Subject: the innermost rib of a removable drone wing. It faces the body's flat rib, closes the wing's end, and passes the wing's twist to a joiner and a pin.

All positions are from the root's trailing edge, x forward and z up, in mm. The outside section is NACA 4415 with a 730 chord; the skins are 1.1 thick.

- Sleeve of the joiner: 64 diameter at (511, 27).
- Rear spar, whose end is the pin: 20 diameter at (299, 24).
- M6 lock screws come from the body at (590, 52.7) and (360, 26); their nuts have a 7.7 barrel, 7.7 long.
- Connector body: 44 x 26 at (655, 14).

Worst case: one rotor pulls alone, and joiner and pin see a couple of 2.2 kN. Stringers end against the outer face. 80 a year.

The couple sets the layout. 2.2 kN enters at the pin and leaves at the joiner, 212 mm ahead, so the web between them stays whole but for the rear lock screw's hole. Lightening is confined to the tail, from x = 110 to 245. It keeps 15 mm from the wing's outside, which leaves a plywood rim of some 13.5 mm.

I use 9 mm birch plywood, laser-cut. The pin then presses at 2,227 / (20 × 9) = 12 MPa, and the 7.7 mm nut barrels sit fully within the thickness.

The outline lies 1.25 mm under the outside section: the skin plus 0.15 mm for adhesive. It stops some 36 mm ahead of the trailing edge, where the section gets too thin to be of use.

Sleeve and spar have 0.2 mm clearance for bonding. The nut holes are 8 mm, and the connector's window is 44.2 x 26.2 mm. There are no stringer notches, since the stringers butt against this rib.

CAD program (CadQuery, mm):

```python
"""Wing rib 1, drawn flat: in the result, x runs forward from the root's trailing edge, y is the brief's z (up), and the thickness lies half to each side of z = 0."""

import math
import cadquery as cq

PLY9 = 9  # birch aircraft plywood
BOND = 0.15  # bond line between a skin and what lies in it
WING_SKIN = 1.1
CHORD, DEPTH, CAMBER = 730, 110, 0.04  # NACA 4415
EDGE = {1: 0.7, -1: 1.1}  # thickness at the trailing edge, above (1) and below (-1)
SLEEVE = (64, 511, 27)  # carbon tubes: diameter, x, z
REAR_SPAR = (20, 299, 24)  # its inner end is the incidence pin
RIB_RIM = 15
WING_LOCKS = [(590, 52.7), (360, 26)]  # x, z of the two M6 bolts
PLUG_AT, PLUG_SIZE = (655, 14), (44, 26)


def steps(a, b, count):
    return [a + (b - a) * k / count for k in range(count + 1)]


def foil_point(t):
    """The wing's outside; t runs from the trailing edge below (-1) round the nose (0) to the trailing edge above (1)."""
    u, side = t * t, 1 if t > 0 else -1
    half = 5 * DEPTH * (0.2969 * abs(t) - 0.126 * u - 0.3516 * u ** 2 + 0.2843 * u ** 3 - 0.1036 * u ** 4) + EDGE[side] * u
    return CHORD * (1 - u), CAMBER * CHORD * 4 * u * (1 - u) * (1.3 - 0.6 * u) + side * half


def foil_under(depth, t):
    """The point at t, moved to lie depth under the surface."""
    x, z = foil_point(t)
    (x0, z0), (x1, z1) = foil_point(t - 1e-3), foil_point(t + 1e-3)
    length = math.hypot(x1 - x0, z1 - z0)
    return x - depth * (z1 - z0) / length, z + depth * (x1 - x0) / length


def foil_z(x, side):
    """The height at x of the upper (1) or lower (-1) side."""
    return foil_point(side * math.sqrt((CHORD - x) / CHORD))[1]


def rib_blank(thick):
    """What the wing's skins leave free, as a plate."""
    def point(t):
        return foil_under(WING_SKIN + BOND, t)

    def way(t):
        (x0, z0), (x1, z1) = point(t - 2e-3), point(t + 2e-3)
        return (x1 - x0) / 4e-3, (z1 - z0) / 4e-3

    values = steps(-0.975, 0.975, 26)
    return (
        cq.Workplane("XY", origin=(0, 0, -thick / 2))
        .spline(
            [point(t) for t in values],
            tangents=[way(values[0]), way(values[-1])],
            parameters=values,
            scale=False,
        )
        .close()
        .extrude(thick)
    )


def lightening(rear, front, rim, thick):
    """An opening that follows the section."""
    ends = [(x, foil_z(x, 1) - rim, foil_z(x, -1) + rim) for x in (rear, front)]
    outline = [(x, low) for x, _, low in ends] + [(x, high) for x, high, _ in ends[::-1]]
    radius = 0.4 * min(front - rear, *(high - low for _, high, low in ends))
    return (
        cq.Workplane("XY", origin=(0, 0, -thick / 2))
        .polyline(outline)
        .close()
        .extrude(thick)
        .edges("|Z")
        .fillet(radius)
    )


thick = PLY9

# for the connector
plug = (
    cq.Workplane("XY")
    .box(PLUG_SIZE[0] + 0.2, PLUG_SIZE[1] + 0.2, thick)
    .edges("|Z")
    .fillet(4)
    .translate((*PLUG_AT, 0))
)

rib = rib_blank(thick)
for d, x, z in (SLEEVE, REAR_SPAR):
    rib = rib.pushPoints([(x, z)]).circle((d + 0.2) / 2).cutBlind(thick)
rib = rib.pushPoints(WING_LOCKS).circle(8 / 2).cutBlind(thick)

# The web between joiner and pin stays whole.
result = rib.cut(plug).cut(lightening(110, 245, RIB_RIM, thick))
```
